Wanted: the removable floor and rear wall of a hot plate's base, carrying the feet and the electrics listed here. The unit weighs 18 kg, which a push may put on two feet.

Datum: the base's front bottom edge, mid-width; y back, z up. The base is 367 mm wide inside. The front cover's inner face is at y 1.5, and its rear flange's inner face at y 448.5.

- Side flanges, 20 mm wide, rest on the floor: M4 nuts at x ±173, y 60, 225, 390.
- Rear flange: M4 screws at x 0, ±140, z 102.
- Feet: M5 at x ±155, y 18 and 432.
- Heat sink: M4, x ±46, y 360. Relay: M3, x ±30, y 240. Supply: M3, x 0, y 107.5 and 162.5. Board: M3, x -145 and -65, y 185 and 245. Earth stud: M4, (140, 385).
- Rear: 80 mm fan (holes on 71.5) at x 0, z 50; mains inlet 27.5 x 47.5 at x 110, z 50, with M3 holes 20 mm to each side of its centre.

Cooling air enters at the front and leaves by the fan. 500 a year.

Floor and rear wall are one bent sheet, so the electrics on them can be wired on the bench and come out as a unit. Each foot carries up to 90 N and stands 18 mm from the line of the side screws, so 1.5 mm DC01 is enough.

The pan is 366 mm wide and slides between the sides with 0.5 mm each way. An 11 mm rim stiffens the front edge. It stops at x ±164, because the side flanges begin at 165.

Air enters through 21 slots of 50 x 4 mm near the front. At the fan, eleven upright slots 4.5 mm wide are cut straight into the wall and serve as the finger guard, which saves a bought grille.

Holes for the side flanges' screws are 5.5 mm for M4, to absorb bending and welding errors. Feet, board, relay and rear screws get holes for clinched threads. Heat sink and supply have threads of their own and take plain clearance holes.

The part in CadQuery (millimetres):

```python
"""Floor pan."""

from math import sqrt
import cadquery as cq

SHEET = 1.5
CLEAR = {3: 3.4, 4: 4.5, 5: 5.5}  # ISO 273 clearance holes
WIDE = {3: 3.8, 4: 5.5}  # holes that take up bending, welding or shrinkage
CLINCH = {3: 4.2, 4: 5.4, 5: 6.4}  # holes for clinch nuts and standoffs


def corners(x, y):
    return [(-x, -y), (x, -y), (-x, y), (x, y)]


def pair(pitch):
    return [(-pitch / 2, 0), (pitch / 2, 0)]


def places(at, points):
    return [(at[0] + x, at[1] + y) for x, y in points]


BASE_W = 370
BASE_H = 114
LIP_H = 14
BASE_D = 450
FLANGE, FLANGE_HOLE = 20, 12
FOOT_X = 155
FOOT_Y = 18
FEET = places((0, BASE_D / 2), corners(FOOT_X, BASE_D / 2 - FOOT_Y))
FLOOR_SCREWS = [(side * (BASE_W / 2 - FLANGE_HOLE), y) for side in (-1, 1) for y in (60, 225, 390)]
REAR_SCREWS = [(x, BASE_H - FLANGE_HOLE) for x in (-140, 0, 140)]
BOARD_HOLES = corners(40, 30)
SINK_HOLES = pair(92)
RELAY_HOLES = pair(60)
SUPPLY_HOLES = [(y, x) for x, y in pair(55)]
INLET_HOLES = pair(40)
FAN_HOLES, FAN_BORE = corners(35.75, 35.75), 76.4
INLET_W, INLET_H = 27.5, 47.5  # cut-out for an IEC 60320 C14 inlet with switch and fuse
FLOOR_EARTH = (140, 385)
REAR = cq.Plane(origin=(0, BASE_D - SHEET, 0), xDir=(-1, 0, 0), normal=(0, 1, 0))
FAN_AT, INLET_AT = (0, 50), (-110, 50)
BOARD_AT, SINK_AT, RELAY_AT, SUPPLY_AT = (-105, 215), (0, 360), (0, 240), (0, 135)

BEND = 2 * SHEET  # outer bend radius
FRONT_Y, REAR_Y = 2, BASE_D - SHEET

pan = (
    cq.Workplane("YZ")
    .moveTo(FRONT_Y, 11)
    .lineTo(FRONT_Y, BEND)
    .tangentArcPoint((BEND, -BEND))
    .lineTo(REAR_Y - BEND, 0)
    .tangentArcPoint((BEND, BEND))
    .lineTo(REAR_Y, BASE_H - 4)
    .lineTo(REAR_Y - SHEET, BASE_H - 4)
    .lineTo(REAR_Y - SHEET, BEND)
    .tangentArcPoint((SHEET - BEND, SHEET - BEND))
    .lineTo(FRONT_Y + BEND, SHEET)
    .tangentArcPoint((SHEET - BEND, BEND - SHEET))
    .lineTo(FRONT_Y + SHEET, 11)
    .close()
    .extrude(BASE_W / 2 - 2, both=True)
)

# the front rim ends short of the sides' flanges
rim_ends = (
    cq.Workplane("XY")
    .pushPoints(pair(BASE_W))
    .box(2 * FLANGE + 2, 2 * (2 + 2 * SHEET), LIP_H, centered=(True, True, False))
)

floor_holes = (
    cq.Workplane("XY")
    .pushPoints(FEET)
    .circle(CLINCH[5] / 2)
    .pushPoints(FLOOR_SCREWS)
    .circle(WIDE[4] / 2)
    .pushPoints(places(SINK_AT, SINK_HOLES))
    .circle(CLEAR[4] / 2)
    .pushPoints(places(SUPPLY_AT, SUPPLY_HOLES))
    .circle(CLEAR[3] / 2)
    .pushPoints(places(BOARD_AT, BOARD_HOLES) + places(RELAY_AT, RELAY_HOLES))
    .circle(CLINCH[3] / 2)
    .pushPoints([FLOOR_EARTH])
    .circle(2)
    .pushPoints([(x, 55) for x in range(-100, 101, 10)])  # air inlet
    .slot2D(50, 4, 90)
    .extrude(SHEET)
)

fan = cq.Workplane(REAR).center(*FAN_AT)
for x in range(-35, 36, 7):  # air outlet and finger guard
    fan = fan.pushPoints([(x, 0)]).slot2D(round(sqrt(FAN_BORE**2 - 4 * x**2)), 4.5, 90)
fan = fan.pushPoints(FAN_HOLES).circle(CLEAR[4] / 2).extrude(-SHEET)

inlet = (
    cq.Workplane(REAR)
    .center(*INLET_AT)
    .rect(INLET_W, INLET_H)
    .extrude(-SHEET)
    .edges("|Y")
    .fillet(2)
)

rear_holes = (
    cq.Workplane(REAR)
    .pushPoints(places(INLET_AT, INLET_HOLES))
    .circle(CLEAR[3] / 2)
    .pushPoints(REAR_SCREWS)
    .circle(CLINCH[4] / 2)
    .extrude(-SHEET)
)

result = pan.cut(rim_ends).cut(floor_holes).cut(fan).cut(inlet).cut(rear_holes)
```
